- Carries a waterproof radio case over the rudder linkage in a model yacht's cockpit.
- Datum: the rudder's axis on the cockpit floor; x aft, y to starboard.
- Case: 104 x 56 x 18 mm, about 35 g, centred at x = -32; two straps, 19 mm wide and 1.5 mm thick, hold it, centred at x = -33 and 7.
- Floor: flat for 27 mm each side of the centreline, from about x = -158 to 33.
- Tiller: its hub reaches z = 18.5. The pushrod runs forward at y = 18, z = 9.5, and its end fitting is 6 mm thick.
- A key must reach the hub's set screw, and pliers the rod's pin, with the case off.
- Spray, and water on the floor.
- One a year.

The load is tiny; the linkage below sets the shape. The shelf is a 104 x 56 mm frame, as large as the case, on four legs, printed in PA12 as one piece that is glued to the floor.

Its top is 29 mm above the floor. With a 2.5 mm plate, and the after strap's 1.5 mm under it, that leaves 6.5 mm over the tiller's hub. The legs are 10 x 5 mm and stand between 22 and 27 mm from the centreline: just inside the floor's flat, and 1 mm clear of the pushrod's end. They are set at x = -78 and -18, so both straps pass round the plate without meeting a leg.

Two windows, 42 mm wide, open the plate. The after one, 48 mm long, lies over the tiller and gives key and pliers their way. The frame keeps 6 to 9 mm of width all round.

CAD program (OpenSCAD, mm):

```openscad
// Case shelf. The origin is the middle of its top, at x = -32 and z = 29 from the rudder's axis on the cockpit floor.

$fn = 96;

cockpit_floor = 419;
case_length = 104;
case_width = 56;
shelf_top = 448;
shelf_thick = 2.5;
shelf_leg_x = [-46, 14];
shelf_leg_y = 24.5;

module rounded_rectangle(length, width, r) {
    offset(r = r)
        square([length - 2 * r, width - 2 * r], center = true);
}

module shelf() {
    translate([0, 0, -shelf_thick])
        linear_extrude(height = shelf_thick)
            difference() {
                rounded_rectangle(case_length, case_width, 3);
                // The after window gives a key and pliers their way to the tiller
                for (window = [[-28, 34], [22, 48]])
                    translate([window[0], 0])
                        rounded_rectangle(window[1], 42, 5);
            }
}

module legs() {
    translate([0, 0, cockpit_floor - shelf_top])
        linear_extrude(height = shelf_top - cockpit_floor)
            for (x = shelf_leg_x, side = [-1, 1])
                translate([x, side * shelf_leg_y])
                    rounded_rectangle(10, 5, 1);
}

union() {
    shelf();
    legs();
}
```
